Design the rotating top of an open drone motor. It joins the magnet ring, the shaft and the propeller's clamp. Depths are from the clamp's seat, on the shaft's axis.

- Clamp: four M4 screws on an 18 mm square.
- Shaft: 12 mm, pressed in; its head, 15 mm across and 1.9 mm high, must not stand above the seat.
- Upper bearing: inner ring 15.8 mm across, top at 12 mm. The fixed tower round it is 30 mm across and equally high.
- Steel ring: 88 mm outside, 85 mm bore, top edge at 6 mm, bonded on. Magnets inside it start at 9 mm.
- Stator: teeth 81 mm across from 9 mm down; coils up to 6 mm, between 62 and 78 mm across.
- 5.7 N m, 150 N of lift, 4,000 rpm.
- The coils shed up to 140 W and have no other fan.
- Spray, daily washing. 6,000 a year.

The magnets must run true to the shaft, so bore and spigot are turned in one chucking from 6061-T6. The bore is 11.97 mm for a press fit, and a recess takes the shaft's head, which carries the lift.

A 34 mm hub gives the four M4 threads their depth and stops 1 mm above the tower. Only a 15.5 mm nose reaches down to the bearing's inner ring. The top is 5 mm thick and clears the coils by 1 mm.

The spigot that centres the steel ring is 84.94 mm across and reaches 2.8 mm into it. Its wall is only 1.4 mm, which keeps its inside 0.6 mm clear of the teeth's diameter.

For cooling, twelve radial ways, 12 mm wide, are milled from below and leave 2.5 mm of top. They open at the rim above the ring, so the spinning bell throws air out and draws it up between the coils. Tumbling breaks the edges; anodising protects them.

CAD program (CadQuery, mm):

```python
"""Motor bell. z points up along the shaft's axis, and the clamp's seat lies at z = 52."""

import cadquery as cq

POD_D = 88
TOWER_TOP = 40
BEARING = (12, 24, 6)
RING_Z = 20.5
RING_H = 25.5
RING_BORE = 85
BELL_TOP, BELL_SKIN, BELL_SPIGOT, BELL_HUB, BELL_NOSE = 52, 5, 2.8, 34, 15.5
SPIGOT_WALL = 1.4  # thinner than the magnets, so that it stays clear of the stator's teeth
FAN_WAYS, FAN_W, FAN_FROM, FAN_SKIN = 12, 12, 27, 2.5  # the bell is a radial fan: it draws air in under the flux ring and up between the coils
SHAFT_HEAD = 15
SHAFT_HEAD_H = 2
HUB_SCREW = 9

HUB_SCREWS = [(x, y) for x in (-HUB_SCREW, HUB_SCREW) for y in (-HUB_SCREW, HUB_SCREW)]
BELL_SEAT, BELL_BORE, SPIGOT_D = RING_Z + RING_H, BEARING[0] - 0.03, RING_BORE - 0.06
BELL_UNDERSIDE = [(BELL_NOSE / 2, TOWER_TOP), (BELL_NOSE / 2, TOWER_TOP + 1), (BELL_HUB / 2, TOWER_TOP + 1), (BELL_HUB / 2, BELL_TOP - BELL_SKIN), (SPIGOT_D / 2 - SPIGOT_WALL, BELL_TOP - BELL_SKIN),
                  (SPIGOT_D / 2 - SPIGOT_WALL, BELL_SEAT - BELL_SPIGOT)]
BELL_RIM = [(SPIGOT_D / 2 - 0.3, BELL_SEAT - BELL_SPIGOT), (SPIGOT_D / 2, BELL_SEAT - BELL_SPIGOT + 0.6), (SPIGOT_D / 2, BELL_SEAT),
            (POD_D / 2, BELL_SEAT), (POD_D / 2, BELL_TOP - 1.5), (POD_D / 2 - 1.5, BELL_TOP)]
BELL_RECESS = [(SHAFT_HEAD / 2 + 0.2, BELL_TOP), (SHAFT_HEAD / 2 + 0.2, BELL_TOP - SHAFT_HEAD_H), (BELL_BORE / 2 + 0.4, BELL_TOP - SHAFT_HEAD_H), (BELL_BORE / 2, BELL_TOP - SHAFT_HEAD_H - 0.4)]

bell = (
    cq.Workplane("XZ")
    .polyline(BELL_UNDERSIDE + BELL_RIM + BELL_RECESS + [(BELL_BORE / 2, TOWER_TOP)])
    .close()
    .revolve(360, (0, 0), (0, 1))
)
fan = (
    cq.Workplane("XY", origin=(0, 0, TOWER_TOP))
    .polarArray(FAN_FROM + POD_D / 4, 0, 360, FAN_WAYS)
    .slot2D(POD_D / 2, FAN_W)
    .extrude(BELL_TOP - FAN_SKIN - TOWER_TOP)
)
screws = cq.Workplane("XY").pushPoints(HUB_SCREWS).circle(2).extrude(BELL_TOP + 1)  # M4

result = bell.cut(fan).cut(screws)
```
